- Holds three cable sockets and two earth screws under the cable duct of a robot track.
- Datum: middle of the duct's width, on the floor sheet's surface. Inside, the duct runs from x = -70 to 70 and up to z = 49; it is lifted off to work the plugs.
- Floor: 3 mm steel sheet with raised lugs; a flat strip 15 wide runs across between two rows of them.
- Sockets, screwed in from the front: M12 x 1, M20 x 1.5 and M16 x 1.5, with hexagons of 18, 26 and 22 across flats.
- Earth: two ring lugs of 10 diameter under M5 screws, at the back, each on a serrated washer that bites through the plate's paint. The lugs must be joined electrically.
- The robot's own lines pass on the left; keep x = -70 to -28 free.
- Load: 100 N of push or pull on a plug.
- 200 a year, used indoors.

Three sockets must stand in a row within 98 mm, under a lid only 49 mm high. An upright steel plate of 92 x 46 x 6 fits: it leaves 3 mm to the duct's top, 2 mm to its right wall and a lane of 46 on the left.

Its foot stands on the flat strip between the lugs and is welded to the floor sheet, so no screws take up room.

The sockets sit at -34, -1 and 32 from the plate's middle. That leaves at least 5 mm between the corners of neighbouring hexagons. The earth screws go into the gaps below, 18 mm to either side of the M20 socket and 14 mm under the row. The steel itself joins the two.

The 6 mm are there for the threads: four turns at a pitch of 1.5. A plug's 100 N are trifling beside that.

The outline is laser-cut. All five threads are cut before welding: once the plate stands on the floor sheet, the earth screws' holes are only 9 mm above it, too low for a drill chuck or a tap wrench to turn. The foot is then TIG-welded on both faces in runs of 15 mm at its two ends only, which leaves 9 mm or more between weld and earth threads and keeps the heat away from them.

The model, in FreeCAD:

```python
"""Socket plate, drawn lying on its back: X points right, Y up and Z to the front once it stands. The origin, in the middle of its back face, then lies at x = 22, z = 23 from the duct's datum; a lane of 46 x 48 on its left is free for the robot's lines."""

import FreeCAD as App
import Part
from FreeCAD import Vector

SOCKET_W = 92
SOCKET_H = 46
SOCKET_T = 6
# x: how far right of the plate's middle it sits; d, pitch: its panel thread
SOCKETS = {"signal": (-34, 12, 1), "power": (-1, 20, 1.5), "encoder": (32, 16, 1.5)}  # three sizes, so that no plug fits another's socket
DOWN = Vector(0, 0, -1)


def row(count, pitch, middle=0):
    return [middle + (k - (count - 1) / 2) * pitch for k in range(count)]


def drill(shape, bores):
    """Cuts the bores from the part that is being built."""
    return shape.cut([Part.makeCylinder(d / 2, SOCKET_T, Vector(x, y, SOCKET_T), DOWN) for x, y, d in bores])


EARTH_AT = [(x, -14) for x in row(2, 36, SOCKETS["power"][0])]
# x, y, d: all tapped, right through the plate
SOCKET_BORES = [*((x, 0, d) for x, d, pitch in SOCKETS.values()),
                *((x, y, 5) for x, y in EARTH_AT)]

plate = Part.makeBox(SOCKET_W, SOCKET_H, SOCKET_T, Vector(-SOCKET_W / 2, -SOCKET_H / 2, 0))
corners = [e for e in plate.Edges if e.BoundBox.ZLength > SOCKET_T / 2]
plate = plate.makeFillet(3, corners)
plate = drill(plate, SOCKET_BORES)

result = plate
Part.show(result)
```
